This is the output shaft of a 10:1 planetary hip drive. Depths run from its outer face toward the motor.

- Planets: three on 4 mm steel pins at 15 mm radius. Their bearings' inner rings, 5.6 mm across, must seat at 20.2 mm; nothing else may rub on the planets.
- Sun gear: 7 mm across, in the centre, up to 19.7 mm.
- Two support bearings of 30 mm bore, at 0 to 7 and 8.2 to 15.2 mm, with a loose spacer between.
- Output arm: on the outer face, with six M3 screws on a 22 mm circle, a 3 mm dowel on the same circle and a 14 mm pilot.
- Sensor magnet: brittle ring, 52 x 44 x 1.6 mm, at 17.3 to 18.9 mm.
- With the magnet on, all of it must pass a 52.9 mm opening.
- 4 N·m in use; rarely 16 N·m of tilt. It gets warm. 80 a year.

Everything here is round about one axis, so I turn it from 7075 bar, with bearing seat and pilot in one chucking. Pin pads and holes are milled from both ends.

The body is a 30 mm tube with a disc of 48 mm at the motor end. In use each planet pin carries 4/(3 x 0.015) = 89 N. Pads of 5.4 mm stand 0.5 mm proud round the pin holes, so only the bearings' inner rings touch. A 22 mm hollow clears the sun.

On the outer face, the 22 mm screw circle leaves 2.5 mm of metal on both sides of each M3 thread, between the 14 mm pilot and the 30 mm seat. I choose 7075 for these short threads.

Warm aluminium grows more than the magnet and could burst it. So its seat is only 43.5 mm across, and 0.25 mm of soft silicone fills the gap all round.

The model, in build123d:

```python
"""Carrier. z runs outward, away from the motor; the outer face is at z = 40.7, so a depth in the brief is 40.7 - z."""

import math
from build123d import *

SUB = Mode.SUBTRACT
UP = (Align.CENTER, Align.CENTER, Align.MIN)
LEAD_IN = 0.3
OUT_BEARING = (30, 42, 7)
OUT_BEARING_Z = 25.5
OUT_RIB_T = 1.2
OUT_BEARING_2_Z = OUT_BEARING_Z + OUT_BEARING[2] + OUT_RIB_T
FLANGE_Z = OUT_BEARING_2_Z + OUT_BEARING[2]
MODULE = 0.4
SUN = 15
PLANET = 60
PLANETS = 3
ORBIT = MODULE * (SUN + PLANET) / 2
PLANET_BEARING = (4, 9, 4)
PLANET_Z = 16.5
PIN_HEAD_D = 5.4
PIN_IN = 3.2
CARRIER_FROM = 21
MAGNET_ID = 44
MAGNET_Z = 21.8
MAGNET_T = 1.6
MAGNET_SEAT = MAGNET_ID - 0.5  # the ring is centred on shims and bonded with neutral silicone, which lets the warm carrier grow inside it
PILOT_D = 14
FLANGE_PCD = 22
FLANGE_SCREWS = 6
DOWEL_D = 3
DOWEL_IN = 3.5
PRESS = 0.03
CLAMP_R = 16.5


def rod(d, z0, z1, mode=Mode.ADD):
    """A cylinder on the current locations' z, from z0 to z1."""
    with Locations((0, 0, min(z0, z1))):
        Cylinder(d / 2, abs(z1 - z0), align=UP, mode=mode)


def mouth(d, z, way, size=LEAD_IN):
    """The lead-in of a bore that opens at z toward way."""
    radii = (d / 2, d / 2 + size)[::way]
    with Locations((0, 0, z - way * size / 2)):
        Cone(*radii, size, mode=SUB)


def drilled(d, z0, z1):
    """A blind hole from z0 to z1, with the drill's point."""
    way, point = 1 if z1 > z0 else -1, d / 2 * math.tan(math.radians(20))
    rod(d, z0, z1, SUB)
    with Locations((0, 0, z1 + way * point / 2)):
        Cone(*(d / 2, 0)[::way], point, mode=SUB)


def broken(points):
    """The outline with a chamfer at each corner that has a third number."""
    out = []
    for k, p in enumerate(points):
        for q in (points[k - 1], points[(k + 1) % len(points)]) if len(p) > 2 else (None,):
            f = p[2] / math.dist(p[:2], q[:2]) if q else 0
            out.append((p[0] + f * (q[0] - p[0]), p[1] + f * (q[1] - p[1])) if q else p)
    return out


def outline(points, plane=Plane.XY, radius=0):
    """A sketch through the points; radius rounds all its corners."""
    with BuildSketch(plane) as sketch:
        Polygon(*broken(points), align=None)
        if radius:
            fillet(sketch.vertices(), radius)
    return sketch.sketch


def turned(points, mode=Mode.ADD):
    revolve(outline(points, Plane.XZ), Axis.Z, mode=mode)


PIN_PAD_Z = PLANET_Z + PLANET_BEARING[2]
PIN_HOLE, PIN_HOLE_L = PLANET_BEARING[0] - PRESS, PIN_IN + 0.7
CARRIER_PROFILE = [
    (11, PIN_PAD_Z), (24, PIN_PAD_Z), (24, MAGNET_Z), (MAGNET_SEAT / 2, MAGNET_Z), (MAGNET_SEAT / 2, MAGNET_Z + MAGNET_T, LEAD_IN),
    (19.5, MAGNET_Z + MAGNET_T), (19.5, OUT_BEARING_Z - 0.5, LEAD_IN), (CLAMP_R, OUT_BEARING_Z - 0.5), (CLAMP_R, OUT_BEARING_Z), (OUT_BEARING[0] / 2, OUT_BEARING_Z),
    (OUT_BEARING[0] / 2, FLANGE_Z, 0.5), (PILOT_D / 2, FLANGE_Z, LEAD_IN), (PILOT_D / 2, 29), (11, 29),
]
DOWEL_AT, DOWEL_SEAT, DOWEL_DEEP, FLANGE_TAP = (0, FLANGE_PCD / 2), DOWEL_D - 0.02, DOWEL_IN + 1, 6.5

with BuildPart() as carrier:
    turned(CARRIER_PROFILE)
    rod(60, PIN_PAD_Z, CARRIER_FROM, SUB)
    with PolarLocations(ORBIT, PLANETS):
        rod(PIN_HEAD_D, PIN_PAD_Z, CARRIER_FROM)  # pads for the bearings' inner rings
        rod(PIN_HOLE, PIN_PAD_Z, PIN_PAD_Z + PIN_HOLE_L, SUB)
        mouth(PIN_HOLE, PIN_PAD_Z, -1, 0.2)
    with PolarLocations(FLANGE_PCD / 2, FLANGE_SCREWS):
        rod(3, FLANGE_Z - FLANGE_TAP, FLANGE_Z, SUB)
    with Locations(DOWEL_AT):
        drilled(DOWEL_SEAT, FLANGE_Z, FLANGE_Z - DOWEL_DEEP)

result = carrier.part
```
